In a four-pole 125 A, 400 V contactor this middle section of the case holds the fixed contacts and guides the moving carrier; 4,000 a year. With the datum at the centre of the mounting plane, it joins a base at z = 48 and an arc cover at z = 90 on a common outside of 128 x 100 mm at z = 0 with 1° draft, by M4 screws at (±57, ±43), one diagonal to each: the base's are at (57, 43) and (-57, -43). Round each screw a spigot, 7.6 mm across and 2.5 mm long, enters the piece below. Eight copper contacts, 18 x 3.04 mm, lie flush at z = 90 on x = ±14 and ±42, each with an M4 screw at y = ±40.5; the cover's 2 mm partitions dip 2 mm below that face at x = 0 and ±28; carrier towers of 22 x 12 mm pass on the contacts' x and travel 8 mm, and the carrier's ends, 12 mm thick, reach x = ±58.5. The interlock's finger, 8 mm across, enters through the wall at either end at y = 0 and moves under the carrier's end between z = 80 and 64. The coil's two terminals, 10.8 x 1.52 mm, lie on the bobbin at x = ±29 and leave under the wall on the -y side. The coil's bobbin at z = 48 must be held down against up to 331 N in a fault, beside arcs and hot contacts.

Arcs and hot copper call for a material that neither melts nor tracks easily, so the housing is glass-filled polyester (BMC), compression moulded with 1° draft.

The deck is 6 mm thick. Beds 3.04 mm deep take the contacts and leave 3 mm beneath. Neighbouring contacts are 10 mm apart, and a groove 2.2 mm deep between them takes the cover's partitions and lengthens the surface path inside the case. It ends at y = ±45.5, so at the outer wall that path stays 10 mm.

BMC is too brittle for screws that form their own thread. Ten brass inserts are moulded in: eight for contacts, two for the cover. The bosses under the contacts are closed, so no live brass shows toward the magnet.

Windows of 22.7 x 12.7 mm pass the towers, and ribs guide the carrier's ends. Two posts reach down to the bobbin. At their thin ends they bear 331 / 2 / (2.3 x 24.7) = 3 MPa.

The model, in build123d:

```python
"""Contact housing. The finished piece's origin lies at z = 87.3 of the brief's datum, level with the cover's inserts; the contacts' inserts lie 0.34 lower."""

import math
from build123d import *

BAR_W = 18
BAR_T = 3.04
DRAFT = 1
FINE_DRAFT = 0.5
NOTCH_R = 0.8
CASE_W, CASE_H, CASE_R, CASE_T = 128, 100, 7, 3
BASE_TOP = 48
DECK_Z = 84
DECK_TOP = 90
COLUMN_X = 57
COLUMN_Y = 43
BASE_SCREW_Z = 82
BASE_SCREWS, COVER_SCREWS = ([(s * COLUMN_X, s * hand * COLUMN_Y) for s in (-1, 1)] for hand in (1, -1))  # on the two diagonals, all driven from the front
HOUSING_COLUMN_D = 10.8
SPIGOT_D, SPIGOT_H, SPIGOT_PLAY = 7.6, 2.5, 0.2  # round each case screw: locates the pieces and lengthens the creepage
GUIDE_X, GUIDE_Y, GUIDE_W, GUIDE_T, GUIDE_H, BED_L = 57.5, 7.7, 7, 3, 22, 44
HOLDER_T, HOLDER_L, HOLDER_Y = 3.6, 26, 35
BAFFLE_W, BAFFLE_H, BAFFLE_L = 2, 2, 90  # each partition of the cover stands in a groove of the deck
POLE_PITCH = 28
POLE_XS = [(k - 1.5) * POLE_PITCH for k in range(4)]
PARTITION_XS = (-POLE_PITCH, 0, POLE_PITCH)
CONTACT_GAP, OVERTRAVEL = 6, 2
STROKE = CONTACT_GAP + OVERTRAVEL
CORE_L = 72
CORE_Z = 6
CORE_WINDOW = 16
ARMATURE_WINDOW = 26
YOKE = CORE_L / 6
POLE_FACE = CORE_Z + YOKE + CORE_WINDOW
ARMATURE_Z = POLE_FACE + STROKE
ARMATURE_TOP = ARMATURE_Z + ARMATURE_WINDOW + YOKE
COIL_TAG_X = 29
TAG_W = 10.8
TAG_T = 1.52
CONTACT_NOSE = 10
CONTACT_SCREW_Y = 40.5
CONTACT_BOSS_D = 12
CONTACT_BOSS_H = 8.5
TOWER_W = 22
TOWER_L = 12
PLAY = 0.25
FINGER_D = 8
INSERTS = {3: (4.5, 8, 6.5), 4: (5.5, 9, 7.8)}  # moulded into the thermosets: across, long, thread
CUT = Mode.SUBTRACT
SIDES = (-1, 1)


def level(z):
    return Plane.XY.offset(z)


def corners(x, y):
    return [(i * x, j * y) for i in SIDES for j in SIDES]


def lean(height, draft=DRAFT):
    """What a drafted size loses, both sides together."""
    return 2 * height * math.tan(math.radians(draft))


def rects(plane, w, h, spots=((0, 0),), r=0):
    with BuildSketch(plane) as sketch:
        with Locations(*spots):
            RectangleRounded(w, h, r) if r else Rectangle(w, h)
    return sketch.sketch


def discs(plane, d, spots=((0, 0),)):
    with BuildSketch(plane) as sketch:
        with Locations(*spots):
            Circle(d / 2)
    return sketch.sketch


def drafted(sketch, amount, draft, both=False, mode=Mode.ADD):
    """An extrusion that narrows away from its sketch, with true planes and cones for flanks."""
    solids = []
    for face in sketch.faces():
        plane = Plane(face)
        flat, rise = plane.to_local_coords(face), (0, 0, abs(amount))
        solid = plane.location * (Solid.extrude_taper(flat, rise, draft) if draft else Solid.extrude(flat, rise))
        solids += [solid, solid.mirror(plane)] if both else [solid if amount > 0 else solid.mirror(plane)]
    add(solids, mode=mode)


def edges_at(part, height, axis=Axis.Z, near=0.01):
    return part.edges().filter_by_position(axis, height - near, height + near)


def case_plan(z, inset=0):
    """Base, housing and cover share one drafted outside."""
    less = lean(z) + 2 * inset
    return rects(level(z), CASE_W - less, CASE_H - less, r=CASE_R - less / 2)


def at_poles(y=0):
    return [(x, s * y) for x in POLE_XS for s in (SIDES if y else (1,))]


def datum(inserts):
    """A moulding's origin lies level with its inserts' faces. Its tool takes the shrinkage from there, so that they come out flush."""
    return Pos(0, 0, inserts[0].position.Z)


def about_datum(part, inserts):
    with BuildPart() as piece:
        add(datum(inserts).inverse() * part)
    return piece.part


def insert_body(d):
    """Its waist holds it in the moulding; the knurl on its two bands is left out"""
    across, long, _ = INSERTS[d]
    with BuildPart() as body:
        extrude(discs(Plane.XY, across), -long)
        revolve(rects(Plane.XZ, 0.6, long / 4, [(across / 2, -long / 2)]), Axis.Z, mode=CUT)
    return body.part


def spread(place, spots, z=0):
    return [place * Pos(x, y, z) for x, y in spots]


HOUSING_INSERTS = spread(Pos(), COVER_SCREWS, DECK_TOP - SPIGOT_H - SPIGOT_PLAY) + spread(Pos(), at_poles(CONTACT_SCREW_Y), DECK_TOP - BAR_T)

columns, rim, under, deck = corners(COLUMN_X, COLUMN_Y), level(BASE_TOP), level(DECK_Z), level(DECK_TOP)
with BuildPart() as housing:
    drafted(case_plan(BASE_TOP), DECK_TOP - BASE_TOP, DRAFT)
    drafted(case_plan(BASE_TOP, CASE_T), DECK_Z - BASE_TOP, DRAFT, mode=CUT)
    fillet(edges_at(housing, DECK_Z), 1)
    drafted(discs(under, HOUSING_COLUMN_D, columns), BASE_TOP - DECK_Z, DRAFT)
    drafted(discs(rim, SPIGOT_D, columns), -SPIGOT_H, DRAFT)
    drafted(rects(under, GUIDE_W, GUIDE_T, corners(GUIDE_X, GUIDE_Y)), -GUIDE_H, DRAFT)  # guides of the carrier's ends
    drafted(discs(under, CONTACT_BOSS_D, at_poles(CONTACT_SCREW_Y)), -CONTACT_BOSS_H, DRAFT)  # closed over the live inserts
    drafted(rects(under, HOLDER_T, HOLDER_L, [(0, s * HOLDER_Y) for s in SIDES], r=1.2), BASE_TOP - DECK_Z, DRAFT)  # hold bobbin and core against the contact springs
    drafted(rects(rim, 12, FINGER_D + 4, [(s * CASE_W / 2, 0) for s in SIDES]), ARMATURE_TOP + 1 - BASE_TOP, DRAFT, mode=CUT)  # for the interlock's finger
    drafted(rects(rim, TAG_W + 0.4, 12, [(s * COIL_TAG_X, -CASE_H / 2) for s in SIDES]), TAG_T, DRAFT, mode=CUT)
    drafted(rects(deck, BAR_W + 0.3, BED_L + 0.4, at_poles(CONTACT_NOSE + BED_L / 2), r=1.5), -BAR_T, DRAFT, mode=CUT)  # beds of the fixed contacts
    drafted(rects(deck, BAFFLE_W + 0.4, BAFFLE_L + 1, [(x, 0) for x in PARTITION_XS], r=1), -BAFFLE_H - SPIGOT_PLAY, DRAFT, mode=CUT)
    drafted(rects(under, TOWER_W + 2 * PLAY + 0.2, TOWER_L + 2 * PLAY + 0.2, at_poles()), DECK_TOP - DECK_Z, DRAFT, mode=CUT)
    drafted(rects(under, TOWER_W + 2 * NOTCH_R + 0.2, TOWER_L + 2 * NOTCH_R + 0.2, at_poles()), 1.2, 30, mode=CUT)  # leads the towers in
    drafted(discs(deck, SPIGOT_D + SPIGOT_PLAY, COVER_SCREWS), -SPIGOT_H - SPIGOT_PLAY, DRAFT, mode=CUT)
    drafted(discs(deck, SPIGOT_D + SPIGOT_PLAY, BASE_SCREWS), BASE_SCREW_Z - DECK_TOP, DRAFT, mode=CUT)
    drafted(discs(level(BASE_SCREW_Z), 5.1, BASE_SCREWS), BASE_TOP - SPIGOT_H - BASE_SCREW_Z, FINE_DRAFT, mode=CUT)
    add([place * insert_body(4) for place in HOUSING_INSERTS], mode=CUT)

result = about_datum(housing.part, HOUSING_INSERTS)
```
